- Gives a firm footing and an anchor to the levelling screws of vacuum trays on a cutting table.
- Sits on a steel tube 80 mm wide, with 4 mm walls and corners of 8 mm radius.
- Screws stand 22.5 mm to either side of the tube's centreline. On the middle tube both places are used; on the two outer tubes only the outer one is.
- Each levelling screw is hollow, M12, and presses down on the pad. An M6 bolt passes through it and reaches 7 mm below the pad's top face.
- Load: a quarter of a 22 kg tray at each screw, plus the bolt's pull.
- 3600 a year. One pattern should serve every tube.

A 4 mm tube wall is thin for an M6 thread, and the bolt needs 7 mm of depth. An 8 mm pad gives it full thread and stops it short of the tube.

I saw the pad from 40 x 8 mm S235 flat bar, since it is welded down. Its length is 64 mm, which is the tube's 80 mm less its two corner radii, so it lies wholly on the flat. The M12 screw's foot reaches 28.5 mm from the centreline and still stands inside the pad's 32 mm.

Both M6 holes are tapped in every pad, at ±22.5 mm. The outer tubes leave one of them empty. That costs one tapping, but all 24 pads in a machine are alike and none can be welded on the wrong way round.

CAD program (build123d, mm):

```python
"""Tray pad."""

from itertools import product as combinations
from build123d import *

Z = Vector(0, 0, 1)


def both(size, about=0):
    return (about - size, about + size)


def grid(*axes):
    """Every point of the given x, y and z values."""
    return [Vector(*p) for p in combinations(*[a if isinstance(a, tuple) else (a,) for a in axes])]


TUBE_R = 8
BEARER_W = 80
TRAY_PAD_T = 8
TRAY_W = 844
TRAY_Y = (TRAY_W + 1) / 2
TRAY_BOLT_Y = 400
FLAT_W = 40
LOW = (Align.CENTER, Align.CENTER, Align.MIN)
CUT = Mode.SUBTRACT


def at(point, way=Z, x_dir=None):
    return Plane(origin=point, x_dir=x_dir, z_dir=way).location


def boss(d, points, way, length, mode=Mode.ADD):
    with Locations(*[at(p, way) for p in points]):
        Cylinder(d / 2, length, align=LOW, mode=mode)


def holes(d, points, way, depth):
    boss(d, points, way, depth, CUT)


with BuildPart() as pad:  # the trays' levelling screws stand on these
    Box(FLAT_W, BEARER_W - 2 * TUBE_R, TRAY_PAD_T, align=LOW)
    holes(6, grid(0, both(TRAY_Y - TRAY_BOLT_Y), 0), Z, TRAY_PAD_T)

result = pad.part
```
